A small drawer in a wooden tea box is pulled open with one finger, against 5 N at most. Its front board is wanted 60,000 times a year, since each box has three drawers.

Measure from the top edge. The drawer's two sides are 70 mm high and 6.5 mm thick, with outer faces 82.5 mm apart, and their ends stop 3.5 mm behind the front's outer face. The 3 mm bottom panel has its upper face 62 mm down, and its edge stops 4 mm behind that outer face. The opening in the box is 83.7 mm wide and 71.5 mm high, and the drawer must still slide when damp air has swollen the wood. When shut, the front lies flush with the posts beside it.

I make the front from 6.5 mm spruce, 82.5 mm wide and 70 mm high. That leaves 1.2 mm of play in width and 1.5 mm in height, the direction in which the board swells, since its grain runs across the drawer.

Both ends are rebated 6.5 mm wide and 3 mm deep from behind. The sides sit in these rebates, so the glue holds on two faces of each joint, and only 3.5 mm of wood covers their ends. A groove 3.2 mm wide and 3 mm deep takes the bottom, with 0.5 mm of air beyond its edge.

For the finger I cut a round notch in the top edge, 30 mm wide and 14 mm deep. It needs no knob, and nothing stands out from the flush front. Its 15 mm radius is easy for the router, which also makes the other cuts.

The model, in OpenSCAD:

```openscad
// Drawer front.

$fn = 96;

BOARD = 6.5; // one planed thickness for walls, posts, sill and drawers
FIT = 0.2; // room for glue across grooves and slots
GROOVE_DEPTH = 3;
PLY_T = 3; // plywood of dividers and drawer bottoms
GROOVE_W = PLY_T + FIT;
DRAWER_W = 82.5;
DRAWER_H = 70; // leaves room to swell in its opening
DRAWER_DEEP = 62; // inside
NOTCH_R = 15;
NOTCH_DEPTH = 14;
BOTTOM_GROOVE_Y = -DRAWER_DEEP - PLY_T + GROOVE_W / 2;
EPS = 0.01;

module make_drawer_back() {
    difference() {
        translate([-DRAWER_W / 2, -DRAWER_H, 0])
            cube([DRAWER_W, DRAWER_H, BOARD]);

        // rebates for the sides
        for (m = [0, 1])
            mirror([m, 0, 0])
                translate([DRAWER_W / 2 - BOARD, -DRAWER_H - EPS, BOARD - GROOVE_DEPTH])
                    cube([BOARD + EPS, DRAWER_H + 2 * EPS, GROOVE_DEPTH + EPS]);

        // groove for the bottom
        translate([-DRAWER_W / 2 - EPS, BOTTOM_GROOVE_Y - GROOVE_W / 2, BOARD - GROOVE_DEPTH])
            cube([DRAWER_W + 2 * EPS, GROOVE_W, GROOVE_DEPTH + EPS]);
    }
}

module front() {
    difference() {
        make_drawer_back();

        // finger notch
        translate([0, NOTCH_R - NOTCH_DEPTH, -EPS])
            cylinder(r = NOTCH_R, h = BOARD + 2 * EPS);
    }
}

front();
```
